- A thin side plate, used in pairs 6 mm apart, in the linkage over a finger's middle joint. It also holds one end of the rubber bands that open the joint.
- Datum: its pivot on the finger's saddle, x toward the wrist, y up, finger straight. Two more links pivot at (4, 16.5) and (6.5, 24.1). All run on 2 mm shoulder screws with 11 mm shoulders. The bands hook on a 4 mm long knob outside one plate; its 2 mm screw has a 15 mm shoulder and passes through both plates and a 6 mm spacer between them.
- The joint's axis is at (8.5, −15). The saddle turns 88° about it while this plate keeps its heading.
- The bands' other end is on the saddle, at (−13.9, 7.2). Twelve bands pull 0.336 N per mm beyond 7.9 mm.
- Needed: at least 0.04 N m of opening torque at 88°.
- Stop load: up to 0.68 N m at the joint. It should dent before it cracks.
- 160 a year.

Where the bands hook on decides the shape. On the top pivot itself, their lever at 88° would be only 2.4 mm: 10.9 N × 2.4 mm = 0.026 N m, too little. A tail carries the anchor 7 mm higher. The lever becomes 3.7 mm and the pull 13 N, which gives 0.048 N m.

The screws' 11 mm shoulder, less the 6 mm gap, leaves 2.5 mm for each plate. Printed nylon suits the overload, since it yields at a bore where a brittle sheet might crack.

The three pivots have bosses of 3 mm radius, joined by a 4.4 mm waist with 2 mm fillets. The tail is 5.7 mm wide. All four holes are reamed to 2 mm, so the screws locate the pair, and the plate is flat on both faces so that it fits either side.

The part in FreeCAD (millimetres):

```python
"""Middle cross. Its tail carries the band's anchor."""

import math
import FreeCAD as App
import Part
from FreeCAD import Vector

OUTER_T = 2.5
LEAD = 0.3  # the tail is this much narrower than a boss
PIVOT_D = 2
OUTER_BOSS, OUTER_WAIST = 3, 4.4
LINK_FILLET = 2
PARALLEL = 8  # between the two pivots of a pair


def polar(radius, angle):
    return Vector(radius * math.cos(math.radians(angle)), radius * math.sin(math.radians(angle)), 0)


def bearing_of(point):
    return math.degrees(math.atan2(point.y, point.x))


class Linkage:
    """Linked parallelograms that turn a saddle about the origin, which lies in the wearer's joint.

    Seen from the thumb side: x toward the wrist, y up. The crank (a, c) and its guide (a2, c1) stand on
    the base; the cross link (b, c, c1) stands on the saddle. The guide meets the crank when the joint is
    straight, and again at the end of the travel.
    """

    def __init__(self, base, saddle, lean, parallel=PARALLEL):
        self.a, self.b = Vector(*base, 0), Vector(*saddle, 0)
        self.a2 = self.a + polar(parallel, bearing_of(self.b) - lean)
        self.c, self.c1 = self.a + self.b, self.a2 + self.b


MIDDLE = Linkage((4, 16.5), (-8.5, 15), lean=47.5)
MIDDLE_TAIL = MIDDLE.c1 + Vector(-1.5, 7, 0)


def bar(start, end, width):
    """A straight bar with round ends from point to point."""
    heading = bearing_of(end - start)
    along, side = polar(width / 2, heading), polar(width / 2, heading - 90)
    return Part.Face(Part.Wire([
        Part.LineSegment(start + side, end + side).toShape(),
        Part.Arc(end + side, end + along, end - side).toShape(),
        Part.LineSegment(end - side, start - side).toShape(),
        Part.Arc(start - side, start - along, start + side).toShape(),
    ]))


def neck(pivot, along, side, boss, waist):
    """The start, middle and end of the fillet that leads from a boss to the flank of its link."""
    rise = waist / 2 + LINK_FILLET
    reach = math.sqrt((boss + LINK_FILLET) ** 2 - rise ** 2)
    outward = (along * reach + side * rise) * (1 / (boss + LINK_FILLET))
    centre = pivot + outward * (boss + LINK_FILLET)
    middle = outward + side
    middle.normalize()
    return pivot + outward * boss, centre - middle * LINK_FILLET, centre - side * LINK_FILLET


def link_outline(pivots, boss, waist):
    """A waisted link with a boss at each pivot; the first pivot is its origin."""
    points = [pivot - pivots[0] for pivot in pivots]
    # counterclockwise: out along one flank, back along the other
    path = points + points[-2::-1]
    flanks = []
    for start, end in zip(path, path[1:]):
        heading = bearing_of(end - start)
        along, side = polar(1, heading), polar(1, heading - 90)
        flanks.append((end, neck(start, along, side, boss, waist), neck(end, along * -1, side, boss, waist)))

    edges = []
    for i, (pivot, first, last) in enumerate(flanks):
        following = flanks[(i + 1) % len(flanks)][1][0]
        angle = bearing_of(last[0] - pivot)
        sweep = (bearing_of(following - pivot) - angle) % 360
        edges += [
            Part.Arc(*first).toShape(),
            Part.LineSegment(first[2], last[2]).toShape(),
            Part.Arc(last[2], last[1], last[0]).toShape(),
            Part.Arc(last[0], pivot + polar(boss, angle + sweep / 2), following).toShape(),
        ]
    return Part.Face(Part.Wire(edges))


pivots = [MIDDLE.b, MIDDLE.c, MIDDLE.c1]
tail = [MIDDLE.c1 - MIDDLE.b, MIDDLE_TAIL - MIDDLE.b]

link = link_outline(pivots, OUTER_BOSS, OUTER_WAIST).extrude(Vector(0, 0, OUTER_T))
part = link.fuse(bar(*tail, 2 * OUTER_BOSS - LEAD).extrude(Vector(0, 0, OUTER_T))).removeSplitter()

# reamed for its shoulder screws
for point in [pivot - MIDDLE.b for pivot in pivots] + tail[1:]:
    part = part.cut(Part.makeCylinder(PIVOT_D / 2, OUTER_T + 2, point - Vector(0, 0, 1)))

result = part
Part.show(result)
```
